At the front of the robot sits an infrared sensor that looks for obstacles. You have its front cover, which the light must pass through at 940 nm.

Datum: z = 0 is the front face of the sensor body's flange, z points ahead, and y = 0 is the body's mounting hole. The flange is 40 × 22 mm, centred at y = 15.2. Two 2.2 mm tapping screws come through it at x = ±15.4 on that centre and reach z = 5. The circuit board is 30 mm wide, lies between y = 8.2 and 9.8, and ends at z = 9.9.

The lamp sits in an opaque hood, 6.2 mm across, on the axis x = 0, y = 10.05. The hood's mouth, at z = 11.5, must end flush with your outside, so that lamp light never enters the cover. The cover goes on last, from the front. It may meet a wall with about 5 N. 20,000 a year.

Polycarbonate passes 940 nm and takes knocks, so the cover is one moulded cup with its front as the window. That saves a separate pane.

The hood's mouth fixes the depth at 11.5 mm. With a 1.5 mm front wall the inside ends at 10 mm, just clear of the board at 9.9 mm. The rim matches the flange at 40 × 22 mm, and the front edge is rounded to 2 mm.

A 6.4 mm hole lets the hood through with 0.1 mm all round. Its lead-in is on the inside, because the cover slides over the hood as it goes on. A pin on the core forms the hole, so the mould has no slide.

Two 4.4 mm bosses take the screws in 1.75 mm pilot holes, with 5 mm of thread engaged. They stand on the flange's centreline, above the board, and short ribs join them to the end walls.

The model, in CadQuery:

```python
"""Sensor head."""

import cadquery as cq

DRAFT = 0.6
LEAD_IN = 0.3
SCREW_PILOT = 1.75
BOSS_D = 4.4
PILOT_DEPTH = 8.4
BOARD_T = 1.6
GAP = 0.1
SENSOR_BOTTOM = 4.2
SENSOR_WALL = 1.5
SENSOR_R = 2.5
HEAD_L, HEAD_W, HEAD_H, HEAD_SCREW_X = 11.5, 40, 22, 15.4
SENSOR_BOARD_Y = 8.2
LAMP_LEAD = 0.5
HOOD_D = 6.2


def rounded_block(length, width, corner, height, edge, centre=(0, 0)):
    """A drafted block from z = 0 up to height, with its far edge rounded."""
    outline = cq.Sketch().rect(length, width).vertices().fillet(corner)
    return (
        cq.Workplane("XY", origin=(*centre, 0))
        .placeSketch(outline)
        .extrude(height, taper=DRAFT)
        .faces(">Z")
        .edges()
        .fillet(edge)
    )


HEAD_MID = SENSOR_BOTTOM + HEAD_H / 2
HEAD_SCREWS = [(-HEAD_SCREW_X, HEAD_MID), (HEAD_SCREW_X, HEAD_MID)]
LAMP_Y = SENSOR_BOARD_Y + BOARD_T + LAMP_LEAD / 2  # its leads lie flat on the board


def head_body():
    return rounded_block(HEAD_W, HEAD_H, SENSOR_R, HEAD_L, 2, centre=(0, HEAD_MID))


depth = HEAD_L - SENSOR_WALL
cavity = rounded_block(
    HEAD_W - 2 * SENSOR_WALL,
    HEAD_H - 2 * SENSOR_WALL,
    SENSOR_R - SENSOR_WALL,
    depth,
    0.5,
    centre=(0, HEAD_MID),
)

# The inner face of the window wall, looking into the cavity
inside = cq.Workplane(cq.Plane(origin=(0, HEAD_MID, depth), xDir=(1, 0, 0), normal=(0, 0, -1)))
bosses = (
    inside.pushPoints([(-HEAD_SCREW_X, 0), (HEAD_SCREW_X, 0)])
    .circle(BOSS_D / 2)
    .extrude(depth, taper=DRAFT)
)
ribs = (
    cq.Workplane(inside.plane)
    .rarray(HEAD_W - 2 * SENSOR_WALL - 1, 1, 2, 1)
    .rect(2, BOSS_D - 1)
    .extrude(depth, taper=DRAFT)
)
pilots = (
    cq.Workplane("XY")
    .pushPoints(HEAD_SCREWS)
    .circle(SCREW_PILOT / 2)
    .extrude(PILOT_DEPTH, taper=DRAFT)
)

head = head_body().cut(cavity).union(bosses.union(ribs)).cut(pilots)

# The lamp's hood passes through the window
hood_hole = HOOD_D + 2 * GAP
head = (
    head.copyWorkplane(cq.Workplane(inside.plane))
    .pushPoints([(0, HEAD_MID - LAMP_Y)])
    .cskHole(hood_hole, hood_hole + 2 * LEAD_IN, 90)
)

result = head
```
